Behind the touch pad of a robot fingertip sits this part, which joins pad, camera board and nail shell to the last hinge. The hinge lies along y at z = 0 with x toward the back: the link before fills y = ±7.2 out to 5.4 mm round the axis and y = ±6.3 out to 7.25 mm, and a 4 mm shaft gives up to 0.68 N m through a six-lobed head, 5.6 mm across, at y = -8.4, with a countersunk 5.3 mm screw head at y = 8.4. The pad seats on x = 0.5 with 1.5 mm pegs at y = ±3, z = 9.6, a 13 x 9 mm board lies on x = 4.2 about z = 14.9 and looks through at the pad round z = 15.6, the nail shell's two 1.6 mm screws at y = ±1.7, z = 23.1 pull with 17 N each from a boss at x = 2.5, and 2,500 are built a year.

Board and pad face each other across a plate, so their seats fix its thickness: 4.2 - 0.5 = 3.7 mm. A rounded window of 7.4 x 9.4 mm lets the camera and its lights through, and leaves a stiff frame round it. I mill it from 7075-T6, mostly from the back in one setting, and broach the lobed hole.

Two 1 mm ears reach down outside the last link, 0.2 mm clear of it on each side, and join at a root 7.6 mm from the hinge, 0.35 mm beyond what turns there.

Toward the nail the plate thins to a 1 mm tongue. The shell's boss stands on its back, and the screw heads lie on its palm side, where the pad hides them. The screws pull 1.6 mm from the tongue's root: 34 × 1.6 / (10.7 × 1² / 6) = 31 MPa. The plate narrows toward the tip to stay inside a tapering fingertip.

The part in build123d (millimetres):

```python
"""Tip frame."""

import math
from build123d import *

TIP = 29.3
SHAFT_D = 4
LOBES_A = 5.6
LOBES_B = 4.05
LOBES_R = 0.5
SINK_D = 5.3
SLIP = 0.02
EAR_IN, EAR_OUT, EAR_R, ARM_HALF, EAR_SLOPE = 7.4, 8.4, 4.2, 3.7, 15  # an ear's eye narrows at that slope into its arm
FORK_ROOT = 7.6
MILL_R = 3.2
LOBE_R = 4.8
TIP_SEAT = 0.5
TIP_SEAM = [(-LOBE_R, 8.2), (TIP_SEAT, 11.5, 3), (TIP_SEAT, 22.5, 12), (2.6, 26.4, 3), (4.6, TIP + 0.2)]
TIP_DECK = 4.2
TIP_DECK_FROM = 8.6
TIP_BOARD_AT = 14.9
CAMERA_AT = 0.7
WINDOW_PEGS = [(-3, 9.6), (3, 9.6)]
TONGUE_IN, TONGUE_OUT, TONGUE_FROM, TONGUE_END, TIP_SCREWS = 1.5, 2.5, 21.5, 24.7, [(-1.7, 23.1), (1.7, 23.1)]


def polar(r, angle):
    return r * math.cos(math.radians(angle)), r * math.sin(math.radians(angle))


def filled(edges):
    face = Face(Wire(edges))
    return face if face.normal_at().Z > 0 else -face


def outline(*corners):
    """A face through corners (u, v) or (u, v, radius)."""
    points, runs = [Vector(*c[:2]) for c in corners], []
    for k, (corner, p) in enumerate(zip(corners, points)):
        if len(corner) == 2:
            runs.append([p])
            continue
        a, b = (points[k - 1] - p).normalized(), (points[(k + 1) % len(points)] - p).normalized()
        half = math.acos(a.dot(b)) / 2
        back = corner[2] / math.tan(half)
        runs.append([p + a * back, p + (a + b).normalized() * (corner[2] / math.sin(half) - corner[2]), p + b * back])
    edges = []
    for run, following in zip(runs, runs[1:] + runs[:1]):
        if len(run) == 3:
            edges.append(Edge.make_three_point_arc(*run))
        if (following[0] - run[-1]).length > 1e-6:
            edges.append(Edge.make_line(run[-1], following[0]))
    return filled(edges)


def both_sides(*corners):
    """Corners, followed by their mirror images about v."""
    return [*corners, *((-c[0], *c[1:]) for c in reversed(corners))]


def six_lobes(play=0):
    """The outline of a joint shaft's head, so much larger across, with a lobe toward +v."""
    hub, root, cos = LOBES_A / 2 - LOBES_R, LOBES_B / 2, math.cos(math.radians(30))
    flute = (hub**2 + root**2 - 2 * hub * root * cos - LOBES_R**2) / (2 * (LOBES_R - root + hub * cos))

    def joint(lobe, side):
        centre = Vector(*polar(hub, lobe))
        return centre + (Vector(*polar(root + flute, lobe + 30 * side)) - centre).normalized() * (LOBES_R + play / 2)

    runs = [run for a in range(30, 360, 60) for run in ((joint(a, -1), polar((LOBES_A + play) / 2, a), joint(a, 1)), (joint(a, 1), polar(root + play / 2, a + 30), joint(a + 60, -1)))]
    return filled([Edge.make_three_point_arc(*run) for run in runs])


def ear_line(half, hinge=0, way=1, more=0):
    """Corners (x, z) of an ear, from its arm's palm edge round the eye to the back edge; the arm runs that way along z."""
    r, slope = EAR_R + more, math.radians(EAR_SLOPE)
    eye = both_sides((-half - more, (r - (half + more) * math.cos(slope)) / math.sin(slope), MILL_R), (-r * math.tan(math.pi / 4 + slope / 2), -r, r))
    return [(x, hinge + way * z, radius) for x, z, radius in eye]


def sides(y, z=0, x=0):
    """Planes on both flanks, facing out."""
    return [Location(Plane((x, side * y, z), x_dir=(1, 0, 0), z_dir=(0, side, 0))) for side in (-1, 1)]


def ear_holes():
    """The ear at y < 0 takes the shaft's head, and the other its screw."""
    (head, tail), depth = sides(EAR_OUT), EAR_IN - EAR_OUT - 0.1
    sunk = outline((0, 0), (SINK_D / 2, 0), (SHAFT_D / 2, (SHAFT_D - SINK_D) / 2), (SHAFT_D / 2, depth), (0, depth))
    return [head * Solid.extrude(six_lobes(SLIP), (0, 0, depth)), tail * Solid.revolve(Plane.XZ * sunk, 360, Axis.Z)]


bridge = TIP_SEAM[0][1]
tongue = [(TIP_DECK, TONGUE_FROM), (TONGUE_OUT, TONGUE_FROM), (TONGUE_OUT, TONGUE_END), (TONGUE_IN, TONGUE_END), (TONGUE_IN, TONGUE_FROM), (TIP_SEAT, TONGUE_FROM)]
with BuildPart() as frame:
    with BuildSketch(Plane.XZ):
        add(outline((-ARM_HALF, bridge), *ear_line(ARM_HALF), (ARM_HALF, TIP_DECK_FROM), (TIP_DECK, TIP_DECK_FROM), *tongue, (TIP_SEAT, bridge)))
    extrude(amount=EAR_OUT, both=True)
    with BuildSketch(Plane.YZ):
        add(outline(*both_sides((EAR_IN, FORK_ROOT, 1.6), (EAR_IN, -EAR_R - 1), (EAR_OUT, -EAR_R - 1), (EAR_OUT, bridge), (7.3, 9.8), (4.8, TONGUE_END, 2.8))))
        with Locations((0, TIP_BOARD_AT + CAMERA_AT)):
            RectangleRounded(7.4, 9.4, 1.6, mode=Mode.SUBTRACT)  # the camera and its lights look through here
        with Locations(*WINDOW_PEGS):
            Circle(0.8, mode=Mode.SUBTRACT)
        with Locations(*TIP_SCREWS):
            Circle(1.7 / 2, mode=Mode.SUBTRACT)
    extrude(amount=10, both=True, mode=Mode.INTERSECT)
    add(ear_holes(), mode=Mode.SUBTRACT)

result = frame.part
```
